This is the axle for a row of rope pulleys with ball bearings of 12 mm bore, in the carriage and the chest stand of an X-ray room. It lies in 12.3 mm holes in two steel lugs, each 8 mm thick and 72 mm apart inside. The heaviest pulley is 12 mm wide, runs right beside one lug and presses with up to 3.1 kN; the others add about 0.3 kN along the row. A technician has to be able to draw it out to change a rope.

The pulleys turn on their own bearings, so the axle needs no hard surface and may sit loosely in its lugs. Free-cutting steel, turned and zinc-plated, is enough.

The worst bending is under the heavy pulley, 10 mm from the middle of the nearer lug. That lug carries about 2.8 kN, so the moment is 28 N m. On a diameter of 11.96 mm it gives 28,000 / 168 = 167 MPa, well below the yield of drawn bar. The 0.04 mm under nominal lets the bearings slide on by hand.

Two circlips hold it, so it can come out to whichever side is free, with one pair of bent pliers. It needs 92 mm of room to leave both lugs. On the carriage it comes out to the rear, since the cable reel stands about 63 mm from its front end; in the chest stand it comes out away from the draw-wire sensor, which stands 22 mm from its other end. Their grooves are 11.5 mm in diameter and 1.1 wide, and start 44.3 mm from the middle, 0.3 outside the lugs. Beyond each groove 2.9 mm of shoulder remains, and the ends are chamfered by 0.5 mm. That makes 96.6 mm overall, the same from both ends.

The part in build123d (millimetres):

```python
"""Sheave pin."""

import math
from build123d import *

SHEAVE_PIN_D = 12
LUG_T = 8
LUG_SPAN = 72


def path(points, close=False):
    """Straights through corners (x, y), with an arc at each corner (x, y, radius)."""
    corners, edges, ends = [Vector(*p[:2]) for p in points], [], []
    for k, (p, corner) in enumerate(zip(points, corners)):
        if len(p) > 2:
            a, b = (corners[k - 1] - corner).normalized(), (corners[(k + 1) % len(points)] - corner).normalized()
            half = math.radians(a.get_angle(b)) / 2
            reach = p[2] / math.tan(half)
            ends.append((corner + a * reach, corner + (a + b).normalized() * (p[2] / math.sin(half) - p[2]), corner + b * reach))
        else:
            ends.append((corner,))
    for k, end in enumerate(ends):
        if len(end) == 3:
            edges.append(Edge.make_three_point_arc(*end))
        if (close or k + 1 < len(ends)) and (end[-1] - ends[(k + 1) % len(ends)][0]).length > 1e-6:
            edges.append(Edge.make_line(end[-1], ends[(k + 1) % len(ends)][0]))
    return Wire(edges)


def outline(points, mode=Mode.ADD):
    """Adds the face inside such corners to the sketch that is being drawn."""
    area = sum(a[0] * b[1] - a[1] * b[0] for a, b in zip(points, points[1:] + points[:1]))
    add(Face(path(points if area > 0 else points[::-1], close=True)), mode=mode)


def turned(points):
    """A solid of revolution about z through corners (radius, z)."""
    with BuildPart() as part:
        with BuildSketch(Plane.XZ):
            outline(points)
        revolve(axis=Axis.Z)
    return part.part


r, clip = SHEAVE_PIN_D / 2 - 0.02, LUG_SPAN / 2 + LUG_T + 0.3
end = [(r, clip), (5.75, clip), (5.75, clip + 1.1), (r, clip + 1.1), (r, clip + 3.5), (r - 0.5, clip + 4), (0, clip + 4)]  # groove for DIN 471 12 x 1

result = turned([(x, -z) for x, z in reversed(end)] + end)
```
